Clamped between two flat 41 mm plates, this plate is the chamber wall of a small grease pump working at up to 4.0 MPa and 2,700 rpm. From its centre, gears of 9.5 mm tip diameter and 2.47 ±0.004 mm width turn at (0, 0) and (-7.70, -3.59); grease enters at (-2.16, -5.42) and leaves at (-9.5, 9.5) through a 4 mm port, and four M4 screws at 55, 175, 235 and 355° and two 3 mm dowels at 93 and 273° pass through on a 15 mm radius. The gears' total face clearance must stay between 0.02 and 0.04 mm on each of 8,000 pumps a year.

Everything in this plate is one outline right through, which suits pressing and sintering in steel. Grinding then sets what matters: 2.5 ±0.004 mm of thickness. With the gears' own tolerance the face play is 0.022 to 0.038 mm.

The pockets are 9.62 mm across, 0.06 mm clear of the tips. Pockets and dowel holes are finished to size after sintering, since they place the gears' walls.

A single 4 mm slot runs from the suction port to the pressure port, through the place where the pockets meet. The meshing teeth part its two ends.

The narrowest land is 1.7 mm, between the idler's pocket and the 4.5 mm screw holes. The flat faces seal across it, so both are ground.

CAD program (CadQuery, mm):

```python
"""Gear plate."""

from math import atan2, cos, degrees, dist, radians, sin
import cadquery as cq


def polar(radius, angle):
    return radius * cos(radians(angle)), radius * sin(radians(angle))


SCREW_HOLE = 4.5  # for M4
GALLERY_Y = 16.5
AXIS_Y = 7
PUMP_D = 41
RISER = (AXIS_Y - GALLERY_Y, GALLERY_Y - AXIS_Y)
GEAR_T = 2.5
MODULE = 0.5
TEETH = 17
TIP_PLAY = 0.12
IDLER_ANGLE = 205
CENTRES = MODULE * TEETH
TIP_D = MODULE * (TEETH + 2)
POCKET_D = TIP_D + TIP_PLAY
IDLER, MESH = polar(CENTRES, IDLER_ANGLE), polar(CENTRES / 2, IDLER_ANGLE)
INLET = tuple(m + o for m, o in zip(MESH, polar(4, IDLER_ANGLE + 90)))
PUMP_SCREWS = [polar(15, IDLER_ANGLE + a) for a in (30, 150, 210, 330)]
DOWELS = [polar(15, IDLER_ANGLE + a) for a in (68, 248)]
DOWEL_D = 3
CHANNEL_W = 4

channel_centre = tuple((a + b) / 2 for a, b in zip(INLET, RISER))
channel_angle = degrees(atan2(RISER[1] - INLET[1], RISER[0] - INLET[0]))

plate = (
    cq.Workplane("XY")
    .circle(PUMP_D / 2)
    .extrude(GEAR_T)
    .pushPoints(PUMP_SCREWS)
    .circle(SCREW_HOLE / 2)
    .cutBlind(GEAR_T)
    .pushPoints([(0, 0)])
    .circle(POCKET_D / 2)
    .cutBlind(GEAR_T)
    .pushPoints([IDLER])
    .circle(POCKET_D / 2)
    .cutBlind(GEAR_T)
    .pushPoints([channel_centre])
    .slot2D(dist(INLET, RISER) + CHANNEL_W, CHANNEL_W, channel_angle)  # suction and pressure channel
    .cutBlind(GEAR_T)
    .pushPoints(DOWELS)
    .circle(DOWEL_D / 2)
    .cutBlind(GEAR_T)
)

result = plate
```
